- Joins the ends of two titanium tubes in the middle of a chest frame.
- The tubes are 12 mm outside with a 1.5 mm wall. They lie in line and meet at the datum, the frame's middle.
- Each tube is fixed again 92 mm from the middle, to an upright.
- The frame is assembled in a jig and TIG welded. The tube ends may be a millimetre or so apart.
- The joint must not be weaker in bending than the tubes.
- Cords tied to the tubes, 38 mm and 52 mm from the middle, pull on them by hand force.
- Worn under the chin, so no sharp corners or bolts.
- 20 needed each year.

A butt weld between two thin tubes would need a close gap and would sit where the tubes are weakest. A sleeve over both ends avoids this, and its welds lie 30 mm away from the joint.

It is a plain length of titanium grade 2 tube, the same metal as its neighbours, so it welds to them directly. The bore is 12.2 mm: it slides over the 12 mm tubes by hand and keeps them in line. With 16 mm outside, its section modulus is 266 mm³, against the tubes' 116, so the tubes stay the weaker part.

At 60 mm long it holds each tube over 30 mm, two and a half diameters, and a gap of a millimetre between the ends doesn't matter. It also ends short of the cords. It needs only sawing to length and a light ream through the bore, as the welds cover the edges of its ends.

CAD program (CadQuery, mm):

```python
"""Collar sleeve."""

import cadquery as cq

HOOP_D = 12
COLLAR_SLEEVE = (16, 60)

HOOP_HOLE = HOOP_D + 0.2

d, long = COLLAR_SLEEVE
result = (
    cq.Workplane("XY")
    .workplane(offset=-long / 2)
    .circle(d / 2)
    .circle(HOOP_HOLE / 2)
    .extrude(long)
)
```
